- Job: one of two members that carry the battery tray at the back of a child's electric kart, and tie two cross members together.
- Datum: the axis of the front cross member, a 20 mm round tube, square to this piece.
- Rear neighbour: a 20 mm round tube with its axis 197.2 mm behind the datum. It is bowed, and here lies 3.4° off square, running forward toward the outside of the kart.
- All three axes lie in one plane.
- The tray's upright side is welded along this piece's inner side, 10 mm from its axis.
- Load: half of a 4.5 kg tray with batteries, tripled for bumps: 66 N.
- Dry outdoor use, painted with the frame.
- 30,000 a year.

The load is small. Taken as 66 N at the middle of a 197 mm span, the moment is 66 x 197 / 4 = 3,250 N mm. A 20 x 1.5 mm tube has a section modulus of 375 mm³, so it sees about 9 MPa. Mild steel S235 is ample. The size is set by the joints: with the same diameter as both neighbours, its sides run level with theirs, and a 1.5 mm wall takes a MIG weld without burning through.

The tube is sawn and notched at both ends. Each notch is a 20 mm saddle that leaves a 0.1 mm gap for the weld, and the rear one is turned by 3.4° to follow the bowed tube. The lips stop 4 mm short of the neighbours' axes. The tube stays straight and has no holes, so the tray can be welded anywhere along it.

CAD program (OpenSCAD, mm):

```openscad
// Right bay tube.

$fn = 96;

TUBE = 20;
WALL = 1.5;
R = TUBE / 2;
SADDLE_SHORT = 4;  // a notched tube ends short of its mate's axis
WELD_GAP = 0.1;
TAIL_X = 844;
TAIL_R = 1000;
CROSS_X = 645;
TRAY_AT = [744, -18, -4];
TRAY = [156, 135, 14];

BAY_Y = TRAY_AT[1] + TRAY[1] / 2 + R;
ANGLE = asin(BAY_Y / TAIL_R);
LENGTH = TAIL_X - TAIL_R + TAIL_R * cos(ANGLE) - CROSS_X;  // between the axes of the two mates

module tube() {
    translate([0, 0, SADDLE_SHORT])
        linear_extrude(LENGTH - 2 * SADDLE_SHORT)
            difference() {
                circle(R);
                circle(R - WALL);
            }
}

// saddle on the cross tube
module cross_bore() {
    translate([0, 0, WELD_GAP])
        rotate([0, 90, 0])
            cylinder(h = 2 * TUBE, r = R, center = true);
}

// saddle on the bowed tail tube
module tail_bore() {
    translate([0, 0, LENGTH - WELD_GAP])
        rotate([0, 90 + ANGLE, 0])
            cylinder(h = 2 * TUBE, r = R, center = true);
}

difference() {
    tube();
    cross_bore();
    tail_bore();
}
```
